For a toy cat of up to 700 g: the outer half of the right lower hind leg, which also carries a free-running wheel. Origin at the knee, x to the tail, y up, z to the cat's left, so that outward is negative.

The inner half meets it at z = 0 on a curve through (0, 7.5), (−8.6, −12), (−19.8, −35), (−18, −59), (−5.5, −64), (7.5, −59), (14.5, −33) and (8.7, −7). Its 2.3 screws arrive at (−10.5, −57) and (0, −33) and reach z = −6.4. The thigh's barrel, 21 across, turns about the knee.

The wheel's axis is at (−5.5, −46.5). Its rim is 38 across at z = −11.7 and 42.6 at −17.2. Its hub runs from z = −19.7 to −27.7 with a 6.1 bore, and a screw with an 8 mm washer head keeps it on. The tyre touches the floor at z = −23.2; count on half the cat's weight. Quantity: 100,000 a year.

An idle wheel needs no metal axle at this load, so I mould the stub in one with the shell, in ABS, drawn along z.

The stub is 5.85 at its tip and widens slightly to its root, for the 6.1 bore. It ends at z = −28.0, which is 0.3 past the wheel's hub: the washer head tightens on the stub and the wheel stays free. Below it a thicker boss, 9.4 across, ends 0.3 short of the hub. The boss is hollow from inside, to avoid a sink mark. Half the weight, 3.5 N at 12.2 from the boss's root, is 43 N mm on a section of 72 mm³: 0.6 N/mm², about the same as at the stub's own root.

A pocket, 44 across at its floor at z = −11, lets the rim sit close to the leg with 0.7 of air. At the knee a 21.6 circle clears the barrel. Walls are 1.6, and two 4.8 bosses take the inner half's screws.

The model, in CadQuery:

```python
"""Right shank outer."""

import math
import cadquery as cq

LEG_WALL = 1.6
DRAFT, RIB_DRAFT = 1.0, 0.6
PLAY = 0.3
PILOT = 1.8
BOSS = 4.8
PILOT_DEEP = 7.5
REAR_AXLE = (-5.5, -46.5)
SHANK = ((0, 7.5), (-6, 4), (-7.2, -3), (-8.6, -12), (-12.5, -23), (-19.8, -35), (-23, -47), (-18, -59), (-5.5, -64), (7.5, -59), (13.5, -47), (14.5, -33), (12, -19), (8.7, -7), (6.5, 3.5))
LOWER_OUTSIDE, LOWER_OUTER_EDGE = 13.7, 5.5
SHANK_SCREWS = ((-10.5, -57), (0, -33))
WHEEL_POCKET, POCKET_FLOOR = 44, 11
BARREL = 21
WHEEL_RIM = 11.7
AXLE = 6
WHEEL_HUB = (8, 16)

SLOPE = math.tan(math.radians(DRAFT))
FAR = 50  # beyond any wall


def inset_points(outline, inset, count=40):
    """Evenly spaced points of the closed curve through the outline, moved inward."""
    curve = cq.Edge.makeSpline([cq.Vector(*p) for p in outline], periodic=True)
    return [curve.positionAt(k / count) + cq.Vector(0, 0, inset).cross(curve.tangentAt(k / count)) for k in range(count)]


def contour(points, z=0):
    edge = cq.Edge.makeSpline([p + cq.Vector(0, 0, z) for p in points], periodic=True, parameters=list(range(len(points) + 1)))
    return cq.Wire.assembleEdges([edge])


def shoulder_curve(fullness, count, last):
    """Width and height along a quarter of a superellipse."""
    angles = [math.radians(last * k / (count - 1)) for k in range(count)]
    return [(math.cos(a) / (r := (math.cos(a) ** fullness + math.sin(a) ** fullness) ** (1 / fullness)), math.sin(a) / r) for a in angles]


def pad(outline, high, edge, inset=0):
    """A drafted flat-topped pad on the outline, rounded over the width of its edge."""
    rim, crest, rise = inset_points(outline, inset), inset_points(outline, edge), high - inset
    for _ in range(2):
        crest = [(a + b * 2 + c) * 0.25 for a, b, c in zip(crest[-1:] + crest, crest, crest[1:] + crest)]
    sections = shoulder_curve(3.2, 11, 80)
    wires = []
    for wide, up in sections:
        scale = wide * (1 - 1.5 * SLOPE * up * rise / (edge - inset))
        wires.append(contour([c + (p - c) * scale for p, c in zip(rim, crest)], up / sections[-1][1] * rise))
    return cq.Workplane(obj=cq.Solid.makeLoft(wires))


def stud(at, d, tip, root, draft=DRAFT):
    """A round boss or hole: d at z = tip, growing by the draft toward z = root."""
    long = abs(root - tip)
    cone = cq.Solid.makeCone(d / 2, d / 2 + long * math.tan(math.radians(draft)), long, cq.Vector(*at, tip), cq.Vector(0, 0, root - tip))
    return cq.Workplane(obj=cone)


def pilot(at, mouth=0, way=1, deep=PILOT_DEEP):
    return stud(at, PILOT, mouth - way * 0.1, mouth + way * deep, -RIB_DRAFT)


def lower_outer_body(inset=0):
    return (
        pad(SHANK, LOWER_OUTSIDE, LOWER_OUTER_EDGE, inset)
        .cut(stud((0, 0), BARREL + 2 * PLAY + 2 * inset, -1, 20))
        .cut(stud(REAR_AXLE, WHEEL_POCKET + 2 * inset, POCKET_FLOOR - inset, 20, 15))
    )


AXLE_BOSS = WHEEL_RIM + WHEEL_HUB[0] - PLAY
stub_end = WHEEL_RIM + WHEEL_HUB[1] + PLAY
stub_hollow = stud(REAR_AXLE, AXLE + 3.4 - 2 * LEG_WALL, AXLE_BOSS - LEG_WALL, POCKET_FLOOR - LEG_WALL - 1)

room = lower_outer_body(LEG_WALL)
for at in SHANK_SCREWS:
    room = room.cut(stud(at, BOSS, 0, FAR, RIB_DRAFT))

shell = (
    lower_outer_body()
    .cut(room)
    .union(stud(REAR_AXLE, AXLE + 3.4, AXLE_BOSS, POCKET_FLOOR - 0.5))
    .union(stud(REAR_AXLE, AXLE - 0.15, stub_end, AXLE_BOSS, RIB_DRAFT))
    .edges(">Z")
    .chamfer(0.3)
    .cut(stub_hollow)
    .cut(pilot(REAR_AXLE, stub_end, -1, 12))
)
for at in SHANK_SCREWS:
    shell = shell.cut(pilot(at))

result = shell.mirror("XY")
```
